Design the middle length of a robot's forearm, 1,000 a year. It bridges two steel end pieces for good; their bearing journals are ground afterwards, so the joints must never move.

Put the datum at the rear end piece's shoulder. The front one's shoulder is 608 mm ahead. From each a spigot, 70.95 mm across and 20 mm long, points into your part. Outside, the rear piece is 90 mm across at the joint and the front one 82 mm; the surfaces should run on without a step.

A 28 mm shaft spins along the centreline and must stay clear. An emergency stop bends the forearm with 1,970 N m at the rear joint, falling evenly to 780 N m at the front. Twist peaks at 440 N m. Weight towards the front costs payload. The outside is hosed down.

Bending falls by more than half from rear to front, so the wall should thin out as well. I start from drawn S355 tube with a 70 mm bore, which leaves ample room round the 28 mm shaft, and turn the outside from 90 mm down to 82 mm. The wall goes from 10 to 6 mm. Stress is 1,970 N m / 43,900 mm³ = 45 MPa at the rear, where the spigot's seat opens the bore to 71 mm, and about 33 MPa at the front.

Joints that must never move are welded, and S355 welds well. Both ends are bored to 71 mm for 21 mm, so the spigots centre the tube and back the weld. Outside, each end has a 45 degree bevel down to a 1 mm land, so the weld fills the whole wall above the spigot and can be dressed flush.

Two shallow flats are milled along the sides. Run right through the front weld, they would lie 1.4 mm below the round end piece and leave a step that the brief rules out. So at both ends they rise to the surface over 39 mm and end 11 mm short of the shoulder, clear of the weld's bevel. Where they begin to rise at the front, 50 mm behind the shoulder, the stress is about 34 MPa. The tube is painted once it is welded.

The part in CadQuery (millimetres):

```python
"""Forearm tube. Z runs forward along its centreline, and the rear end piece's shoulder, the datum, lies at z = 400."""

import cadquery as cq


def grooved(floor, d, ends):
    """The corners of a groove in a turned profile."""
    return [(d / 2, ends[0]), (floor / 2, ends[0]), (floor / 2, ends[1]), (d / 2, ends[1])]


TUBE_START = 400
TUBE_END = 1008
SOCKET, SPIGOT_LENGTH = 71, 20  # bored in both ends of the tube
WELD_ROOT = 1  # land under the 45 degree bevels; the welds fill these and are dressed flush, their beads are left off
ROOT, TUBE_BORE = SOCKET / 2 + WELD_ROOT, 70
FOREARM_TUBE = [(SOCKET / 2, TUBE_START), (ROOT, TUBE_START), (45, TUBE_START + 45 - ROOT), (45, TUBE_START + 50), (41, TUBE_END - 41 + ROOT), (ROOT, TUBE_END), (SOCKET / 2, TUBE_END),
                *grooved(TUBE_BORE, SOCKET, (TUBE_END - SPIGOT_LENGTH - 1, TUBE_START + SPIGOT_LENGTH + 1))]
TUBE_FLAT = ((45.2, TUBE_START + 5), (43.6, TUBE_START + 50), (40, TUBE_END - 50), (41.2, TUBE_END - 5))  # rises to the surface before each weld

tube = cq.Workplane("YZ").polyline(FOREARM_TUBE).close().revolve(360, (0, 0), (0, 1))
for side in (1, -1):
    flat = [(side * r, z) for r, z in (*TUBE_FLAT, (50, TUBE_END), (50, TUBE_START))]
    tube = tube.cut(cq.Workplane("XZ").polyline(flat).close().extrude(30, both=True))

result = tube
```
